We turn the robot's head with a standard hobby servo under the neck, and it needs a mount. Datum: the neck's axis and the underside of the steel beam above.

The beam has four 4.5 mm holes, 9 mm either side and 57.5 mm ahead and behind; its flat part ends 66 mm ahead and, in the middle, about 94 mm behind. The servo's body is 40.4 × 20 mm, lengthwise fore and aft, centred 10.1 mm ahead of the axis. The undersides of its ears lie 64 mm down, with screw holes on 49.5 × 10 mm.

Two head cables rise 30 mm behind the axis through a grommet for a 16 mm hole. A set screw in the neck shaft, 26 mm down, must be reached from the front. Shoulder motors leave a width of 44 mm.

The neck's slip hub limits the torque to 2 N m. Quantity: 200 a year.

A hat-shaped strip suits this place: a floor for the servo, a leg at each end, and two feet screwed up under the beam. It is 34 mm wide, which leaves 5 mm to the motor on either side, and 130 mm long over its feet.

The legs stand fore and aft, so the servo's torque loads them edgewise. 2 N m over 95 mm is 21 N at each leg: 21 × 64 / 578 = 2.3 MPa. Strength doesn't set the 3 mm sheet; it gives the M3 screws enough thread, so the servo and the feet need no nuts.

The floor has a 41 × 20.6 mm window, and the servo drops in from above onto its ears. A 16 mm hole behind it takes the grommet.

Each leg has a 6 mm hole, 26 mm below the beam; the front one lets a hex key through to the set screw. Laser cutting and four bends make the piece, and zinc protects it.

CAD program (OpenSCAD, mm):

```openscad
// Servo bracket. Hangs under the beam; x runs aft along the servo, z up.
//
// The origin lies on the neck's axis at the floor's underside, 67 mm below the beam's underside.
// SERVO_DROP and the set screw's height count from the beam's top; the beam is BRACKET thick.

$fn = 96;
eps = 0.01;

SIDES = [1, -1];  // two signs, for either end or side
BRACKET = 4;
STRIP = 3;

function grid(dx, dy, x = 0, y = 0) =
    [for (a = SIDES, b = SIDES) [x + a * dx / 2, y + b * dy / 2]];

NECK_SET_SCREW = -30;
SERVO_DROP = 68;
SERVO_X = -10.1;
SERVO_HOLES = grid(49.5, 10, x = SERVO_X);
SERVO_WINDOW = [41, 20.6];  // standard servo, 40 x 20
HAT_W = 34;
HAT_L = 86;
HAT_HOLES = grid(115, 18);
HAT_WIRE = 30;
GROMMET_HOLE = 16;
HAT_FLANGE = 13;   // flat length beyond the upper bend
HAT_CORNER = 4;

HAT_TOP = SERVO_DROP + STRIP - BRACKET;
HAT_END = HAT_L / 2 + 3 * STRIP + HAT_FLANGE;

function arc(centre, r, from, to, steps = 24) =
    [for (i = [0:steps])
        let (a = from + (to - from) * i / steps)
        centre + r * [cos(a), sin(a)]];

// Round holes
module pierce(points, d) {
    for (p = points) translate(p) circle(d = d);
}

// One half of the folded strip, seen from the side; the thickness is the bends' inside radius
module half_profile() {
    lower = [HAT_L / 2, 2 * STRIP];
    upper = [HAT_L / 2 + 3 * STRIP, HAT_TOP - 2 * STRIP];
    polygon(concat(
        [[-eps, 0]],
        arc(lower, 2 * STRIP, -90, 0),
        arc(upper, STRIP, 180, 90),
        [[HAT_END + eps, HAT_TOP - STRIP], [HAT_END + eps, HAT_TOP]],
        arc(upper, 2 * STRIP, 90, 180),
        arc(lower, STRIP, 0, -90),
        [[-eps, STRIP]]
    ));
}

// The outline from above, with all the upright holes
module plan() {
    difference() {
        offset(r = HAT_CORNER) offset(delta = -HAT_CORNER)
            square([2 * HAT_END, HAT_W], center = true);
        translate([SERVO_X, 0]) square(SERVO_WINDOW, center = true);
        pierce(SERVO_HOLES, 3);
        pierce([[HAT_WIRE, 0]], GROMMET_HOLE);
        pierce(HAT_HOLES, 3);
    }
}

module hat() {
    difference() {
        intersection() {
            rotate([90, 0, 0])
                linear_extrude(HAT_W + 2 * eps, center = true) {
                    half_profile();
                    mirror([1, 0]) half_profile();
                }
            translate([0, 0, -eps]) linear_extrude(HAT_TOP + 2 * eps) plan();
        }
        // the way to the neck's set screw
        translate([0, 0, SERVO_DROP + STRIP + NECK_SET_SCREW])
            rotate([0, 90, 0])
                cylinder(d = 6, h = 2 * HAT_END, center = true);
    }
}

hat();
```
